- Guides a round battery (74 mm across, 340 mm long, 3.1 kg) on to its plug under water, and locks it by hand.
- Datum: centre of the locked battery's front face; z runs aft.
- Frame plate: 47 mm inboard, parallel to the axis, with holes for 4.2 mm tapping screws at z = −13 and 9, 16 mm above and below.
- Plug: floats on two M5 shoulder screws, 22 mm above and below the axis, seated at z = −20. Its springs push the battery aft with up to 76 N.
- The battery's 20 mm socket reaches to z = −24.
- Two lugs on the battery, at z = 340 to 347, reach 41 mm radius and span 22°. Locked, they stand 66° and 246° round from inboard; 40° more frees them.
- A 172 mm housing lies parallel, its axis 125 mm inboard, from z = 38 aft.
- 60 a year.

Plug, guide and lock must line up over 340 mm, so I make them one piece. Sintered PA12 allows the undercut bayonet grooves and slides well on the battery.

The guide is a tube with a 75.2 mm bore and a 2 mm wall. The big housing passes only 2 mm from the battery, so there the wall has no room: a slit 26 mm wide runs from z = 36 to the mouth. A foot, 43 mm high, reaches to the frame plate and takes four screws.

The front wall is 17 mm thick round the plug's opening, deep enough for the threaded inserts. The socket passes a 23 mm hole and pushes the plug back by 4 mm.

At the mouth a thicker collar holds two flared entries and the grooves for the lugs. Behind the lugs up to 6.7 mm of nylon takes the springs and the battery's weight, about 110 N. A sprung tongue clicks in behind each lug: its bump stands 1.3 mm out of the groove's wall, and 0.8 mm in the lug's way. Two 8 mm holes drain the front.

CAD program (build123d, mm):

```python
"""Battery dock. One tube, which guides the battery from the tail onto its plug; z = 0 is the battery's nose, and x points inboard."""

import math
from build123d import *

SLOT = 74  # half width of the bay between the frame plates
PLATE_T = 4
PLATE_W = SLOT + PLATE_T
FRONT_FACE = -40  # the electronics housing's front; like BATTERY_X and DOCK_X it is measured along the robot, where the battery's nose is at -78
BATTERY_W = 125
BATTERY_X = (-78, 262)
GUIDE_R, GUIDE_WALL, GUIDE_SLIT, DOCK_GAP = 37.6, 2, 13, 3  # the gap lies ahead of the locked battery
DOCK_X = (-98, -61)
DOCK_FOOT = 21.5
DOCK_SCREWS = [(-91, 16), (-69, 16)]
DOCK_BODY = 20
DOCK_PLUG_SCREW = 22
LUG_ANGLE, LUG_HALF, LUG_R, LUG_T, LOCK_TURN = 66, 11, 41, 7, 40
COLLAR_R, COLLAR_HALF, COLLAR_LIP, LOCK_PLAY, DETENT = 45, 31, 7, 0.3, 0.8
UP, DOWN = (Align.CENTER, Align.CENTER, Align.MIN), (Align.CENTER, Align.CENTER, Align.MAX)
X = Vector(1, 0, 0)
Z = Vector(0, 0, 1)


def on(at, way, across=None):
    """A place on a face: z is its outward normal."""
    return Plane(origin=at, x_dir=across, z_dir=way).location


def polar(r, angle, z=0):
    return Vector(r * math.cos(math.radians(angle)), r * math.sin(math.radians(angle)), z)


def round_about(r, angles, z, way=None):
    """Places on a circle; they look along way, or else outward."""
    return [on(polar(r, a, z), way or polar(1, a)) for a in angles]


def over_and_under(points):
    return [(x, level * h) for x, h in points for level in (1, -1)]


def bore(places, d, depth, above=0):
    """Holes that go depth into the face at each place, and start above it."""
    with Locations(*[place * Pos(0, 0, above) for place in places]):
        Cylinder(d / 2, depth + above, align=DOWN, mode=Mode.SUBTRACT)


def block(x, y, z, mode=Mode.ADD):
    """A box between limits."""
    with Locations((min(x), min(y), min(z))):
        Box(abs(x[1] - x[0]), abs(y[1] - y[0]), abs(z[1] - z[0]), align=Align.MIN, mode=mode)


def rod(d, z0, z1, mode=Mode.ADD):
    with Locations((0, 0, min(z0, z1))):
        Cylinder(d / 2, abs(z1 - z0), align=UP, mode=mode)


def path(points):
    """A closed outline. A point is (u, v); ((u, v), (u, v)) is an arc through the first to the second."""
    edges, last = [], points[0]
    for point in [*points[1:], points[0]]:
        arc = isinstance(point[0], tuple)
        if arc or point != last:
            edges.append(Edge.make_three_point_arc(last, *point) if arc else Edge.make_line(last, point))
        last = point[1] if arc else point
    face = Face(Wire(edges))
    return face if face.normal_at().Z > 0 else -face


def turned(profile, mode=Mode.ADD):
    """Revolves an outline (r, z) about z."""
    revolve(Plane.XZ * path(profile), Axis.Z, mode=mode)


def sector(radii, z, angles, mode=Mode.ADD):
    """A part of a ring about z, between limits."""
    (a, b), (low, high), (start, end) = radii, z, angles
    revolve(Plane.XZ.rotated((0, 0, start)) * path([(a, low), (b, low), (b, high), (a, high)]), Axis.Z, end - start, mode=mode)


BATTERY_LONG = BATTERY_X[1] - BATTERY_X[0]
DOCK_WALL = (DOCK_X[0] - BATTERY_X[0], DOCK_X[0] + 8 - BATTERY_X[0])
DOCK_PLUG_SCREWS = round_about(DOCK_PLUG_SCREW, (90, 270), DOCK_WALL[0], -Z)


def bayonet_slot(locked):
    """A flared way in, the groove in which a lug turns, and a sprung tongue whose bump clicks in behind it."""
    front, back, mouth = BATTERY_LONG - LOCK_PLAY, BATTERY_LONG + LUG_T + LOCK_PLAY, BATTERY_LONG + LUG_T + COLLAR_LIP
    r, entry, half = LUG_R + 0.5, locked + LOCK_TURN, LUG_HALF + 1
    sector((GUIDE_R - 1, r), (front, back), (locked - LUG_HALF - 0.5, entry + half), Mode.SUBTRACT)
    wide = polar(r, half).Y
    flare = path([(-wide, front + 1), (wide, front + 1), (wide, back + 1), (wide + 5, mouth), (-wide - 5, mouth), (-wide, back + 1)])
    add(Solid.extrude(Plane.YZ.rotated((0, 0, entry)) * flare, polar(COLLAR_R, entry)) & Solid.make_cylinder(r, mouth), mode=Mode.SUBTRACT)
    click = locked + LUG_HALF + 2.2
    tip = click - 3.5
    for z in ((front, front + 0.8), (back - 0.8, back)):
        sector((LUG_R, COLLAR_R + 1), z, (tip - 1.2, tip + 28), Mode.SUBTRACT)
    sector((LUG_R, COLLAR_R + 1), (front, back), (tip - 1.2, tip), Mode.SUBTRACT)
    with Locations(polar(LUG_R - DETENT + 2, click, front + 0.8)):
        Cylinder(2, back - front - 1.6, align=UP)


foot, r, mouth = BATTERY_W - PLATE_W, GUIDE_R + GUIDE_WALL, BATTERY_LONG + LUG_T + COLLAR_LIP
with BuildPart() as dock:
    turned([(0, BATTERY_LONG - 4), (COLLAR_R, BATTERY_LONG - 4), (COLLAR_R, mouth), (0, mouth)])
    block((-COLLAR_HALF, COLLAR_HALF), (-COLLAR_R, COLLAR_R), (0, mouth), Mode.INTERSECT)
    rod(2 * r, DOCK_WALL[0], BATTERY_LONG)
    block((0, foot), (-DOCK_FOOT, DOCK_FOOT), (DOCK_WALL[0], DOCK_X[1] - BATTERY_X[0]))
    turned([(0, DOCK_WALL[0]), (DOCK_BODY / 2 + 1.5, DOCK_WALL[0]), (DOCK_BODY / 2 + 1.5, DOCK_WALL[1]), (15, DOCK_WALL[1] + 3), (15, -DOCK_GAP), (GUIDE_R, -DOCK_GAP),
            (GUIDE_R, mouth - 4), (GUIDE_R + 3, mouth), (0, mouth)], Mode.SUBTRACT)
    block((0, foot), (-GUIDE_SLIT, GUIDE_SLIT), (FRONT_FACE - 2 - BATTERY_X[0], mouth), Mode.SUBTRACT)  # the electronics housing lies here
    for locked in (LUG_ANGLE, LUG_ANGLE + 180):
        bayonet_slot(locked)
    bore(round_about(r + 1, (90, 270), 4), 8, 2 * GUIDE_WALL)  # drains
    bore([on((foot, h, x - BATTERY_X[0]), X) for x, h in over_and_under(DOCK_SCREWS)], 3.2, 10.5)
    bore(DOCK_PLUG_SCREWS, 6, 12)

result = dock.part
```
